- Carries the two right-hand levelling feet of a bench-top taping machine and passes their load into its base.
- The base is a steel channel, open downward, 300 mm wide outside, of 3 mm sheet with an inside bend radius of 3 mm. Two lips, each reaching 20 mm in from the outer face, run along its lower edges.
- The bar lies inside the channel, across the top of both lips.
- The feet have M10 studs. Their axes are 32 mm in from each outer face, so 236 mm apart. They reach 9 mm above the lips' upper faces.
- The machine weighs up to 80 kg and may rock on two diagonal feet: 390 N upward on one foot.
- Indoor use; the base is painted after this part is in. 200 a year.

The feet push this bar up, away from the lips it lies on, so it must be fixed to them and not just rest there. I make it of S235 flat bar, which welds to the base and is painted with it.

The section is 50 × 10 mm. The 10 mm thickness gives the M10 studs their thread without a nut on top. At a foot the bending moment is 390 N × 18.5 mm = 7.2 N m. Across the tapped hole 40 mm of width remains, which gives about 11 MPa.

The length is 286 mm, 4 mm short of the channel's wall at each end. The square ends thus stay clear of the 3 mm bend radius, and the bar lies flat with 13 mm on each lip. Sawing to length and two tapped holes are all the work it needs.

The part in build123d (millimetres):

```python
"""Right foot bar. It lies inside the base, on its lips.
The origin is midway across the bar's width, on the base's rear outer face and level with the lips' undersides, 3 mm below the bar. y runs rearward and z up."""

from build123d import *

BASE_W = 300
BASE_T = 3
BASE_Z = 85
BAR_W = 50
BAR_T = 10
BAR_X, FOOT_INSET = (25, 1145), 32
FEET = [(BAR_X[0], FOOT_INSET - BASE_W), (BAR_X[0], 105), (BAR_X[1], FOOT_INSET - BASE_W), (BAR_X[1], -FOOT_INSET)]
CUT = Mode.SUBTRACT
HANGING = (Align.CENTER, Align.CENTER, Align.MAX)


def datum(point):
    """Features are dimensioned in the machine's frame, and the piece's origin lies at this point of it."""
    return Locations(-Vector(point))


def block(xs, ys, zs, mode=Mode.ADD):
    with Locations((min(xs), min(ys), min(zs))):
        Box(abs(xs[1] - xs[0]), abs(ys[1] - ys[0]), abs(zs[1] - zs[0]), align=Align.MIN, mode=mode)


def drill(places, d, depth):
    with Locations(*places):
        Cylinder(d / 2, depth, align=HANGING, mode=CUT)


top = BASE_Z + BASE_T + BAR_T
with BuildPart() as bar, datum((BAR_X[1], 0, BASE_Z)):
    block((BAR_X[1] - BAR_W / 2, BAR_X[1] + BAR_W / 2), (7 - BASE_W, -7), (top - BAR_T, top))
    drill([(*at, top) for at in FEET[2:]], 10, BAR_T)  # tapped M10

result = bar.part
```
